This part holds the right lens of a pair of sunglasses and may show no more than 1.5 mm wide. The lens lies on a 130 mm sphere. From its centre, outward and up, its corner centres are (23.9, 6.5), (14.9, 11.3), (-18.8, 11.5), (-9.8, -11.9), (11.2, -14.9) and (16.3, -9.1) mm, with edge radii of 5.6, 9.6, 10.6, 11.6, 9.6 and 11.6 mm, joined in turn by shallow tangent arcs of 39.6, 89.6, 54.6, 94.6, 39.6 and 109.6 mm radius. Its edge carries a tongue 0.56 mm high, 1.16 mm wide at the root and 0.9 mm at the land.

A two-part lock closes the part 0.7 mm below the outer corner, and its faces must meet. It springs 3.5 mm open there for lens changes. Measured over the top from that corner, a brow bar, a bridge and a pad arm are brazed on at 51, 72 and 85 mm. We need 50,000 a year, and as many mirrored.

The part must be thin, grip a lens edge all round and open without taking a set. Cold-drawn stainless 304 wire does this, wound on a CNC bender as one open loop of tangent arcs that follow the lens's sphere.

The section is 1 mm wide and 2.2 mm deep. Its groove is 1.2 mm wide, which guides the 1.16 mm tongue, and 0.5 mm deep, which leaves a 0.5 mm wall behind the land. The tongue is a little higher than the groove is deep, so it bears on the floor.

Treated as a split ring of 26 mm radius, the loop sees about 125 MPa when sprung 3.5 mm open, which is low for cold-drawn wire. Each end stops 0.2 mm short of the split. Without that gap the wire ends could meet first and hold the lock's faces apart. The 1 mm back face gives the pad arm a flat seat.

The model, in FreeCAD:

```python
"""Right rim. An open loop of grooved wire, which the rim screw draws shut round the lens."""

from math import degrees, sqrt
import FreeCAD as App
import Part
from FreeCAD import Vector

BASE_R = 130
RIM_FACE = 1
RIM_DEPTH = 2.2
RIM_WALL = 0.5  # the wire's groove is square, not a V, so the bevel ends in a tongue that fills it
SPLIT_DROP = 0.7  # the rim's split below its outer corner
WIRE_SHORT = 0.2  # each wire end stops inside its lock half, so that the lock's faces meet as the stop
CORNERS = [(23.9, 6.5, 6, 40), (14.9, 11.3, 10, 90), (-18.8, 11.5, 11, 55),
           (-9.8, -11.9, 12, 95), (11.2, -14.9, 10, 40), (16.3, -9.1, 12, 110)]


def on_sphere(p):
    """A point of the flat lens shape, laid on the base curve so that circles stay circles."""
    return Vector(p.x, p.y, p.Length ** 2 / (2 * BASE_R)) * (1 / (1 + (p.Length / (2 * BASE_R)) ** 2))


def rim_arcs():
    """The back of the rim: round corners and bowed sides, all tangent."""
    sides, arcs = [], []
    for (*a, r, bow), (*b, next_r, _) in zip(CORNERS, CORNERS[1:] + CORNERS[:1]):
        a, b = Vector(*a), Vector(*b)
        span, near, far = (b - a).Length, bow - r, bow - next_r
        along = (b - a).normalize()
        across = Vector(-along.y, along.x, 0)
        reach = (near ** 2 + span ** 2 - far ** 2) / (2 * span)
        hub = a + along * reach + across * sqrt(near ** 2 - reach ** 2)
        sides.append([hub + (p - hub).normalize() * bow for p in (a, (a + b) * 0.5, b)])
    for k, (x, y, r, _) in enumerate(CORNERS):
        hub, start, end = Vector(x, y, 0), sides[k - 1][2], sides[k][0]
        arcs += [(start, hub + ((start + end) * 0.5 - hub).normalize() * r, end), sides[k]]
    return [Part.Arc(*map(on_sphere, points)).toShape() for points in arcs]


def across_rim(line, share):
    """The rim's cross-section at a share of the line's length: X toward the lens, Y toward the eye."""
    parameter = line.FirstParameter + share * (line.LastParameter - line.FirstParameter)
    at = line.valueAt(parameter)
    heading = line.tangentAt(parameter)
    x_dir = (Vector(0, 0, BASE_R) - at).cross(heading).normalize()
    y_dir = heading.cross(x_dir)
    points = [at + x_dir * x + y_dir * y for x, y in PROFILE]
    return Part.Face(Part.makePolygon(points + points[:1]))


LENS_EDGE = rim_arcs()
OUTER_SIDE = LENS_EDGE[-1]
# each arc with the shares of its length where the wire starts and ends
RIM_LINE = [(OUTER_SIDE, 1 - (SPLIT_DROP - WIRE_SHORT) / OUTER_SIDE.Length, 1),
            *[(arc, 0, 1) for arc in LENS_EDGE[:-1]],
            (OUTER_SIDE, 0, 1 - (SPLIT_DROP + WIRE_SHORT) / OUTER_SIDE.Length)]

GROOVE_HALF = RIM_DEPTH / 2 - RIM_WALL
PROFILE = [(0, -RIM_DEPTH / 2), (RIM_FACE, -RIM_DEPTH / 2),
           (RIM_FACE, -GROOVE_HALF), (RIM_WALL, -GROOVE_HALF),
           (RIM_WALL, GROOVE_HALF), (RIM_FACE, GROOVE_HALF),
           (RIM_FACE, RIM_DEPTH / 2), (0, RIM_DEPTH / 2)]

rim = []
for arc, start, end in RIM_LINE:
    section = across_rim(arc, start)
    # every arc's axis runs from its own centre to the centre of the base curve
    centre = arc.Curve.Center
    rim.append(section.revolve(
        centre,
        Vector(0, 0, BASE_R) - centre,
        degrees(arc.Length * (end - start) / arc.Curve.Radius),
    ))

result = rim[0].multiFuse(rim[1:])
Part.show(result)
```
